Up to 1.7 W must cross from the underside of a 1.0 mm thick circuit board to a flat metal pedestal 0.75 below it, with a drop of no more than 2 K, in a transceiver plug built 200,000 times a year. The pedestal is 20.8 long, but round seats take up the corners of its first 2.5, and ledges near its other end stand 11.0 apart; the part must also push the board lightly up against its stops and take up casting tolerances.

Both faces are rigid and their gap varies, so the filler has to be soft: ceramic-filled silicone sheet at 6 W/mK, die cut.

A 1.0 sheet in the 0.75 gap is squeezed by a quarter. That keeps it in contact when the gap varies, and its spring lifts the board against the stops. The outline is 16 x 10.6, which passes between the ledges and stays behind the round seats. Squeezed, it conducts at 0.00075/(6 x 169e-6) = 0.74 K/W, so 1.7 W costs 1.3 K. The corners are rounded to 1.0, a plain shape for a steel-rule die.

CAD program (CadQuery, mm):

```python
"""Thermal pad."""

import cadquery as cq

PAD_T = 1
PAD_L = 16
PAD_W = 10.6
CUT_R = 1

result = (
    cq.Workplane("XY")
    .box(PAD_L, PAD_W, PAD_T, centered=(True, True, False))
    .edges("|Z")
    .fillet(CUT_R)
)
```
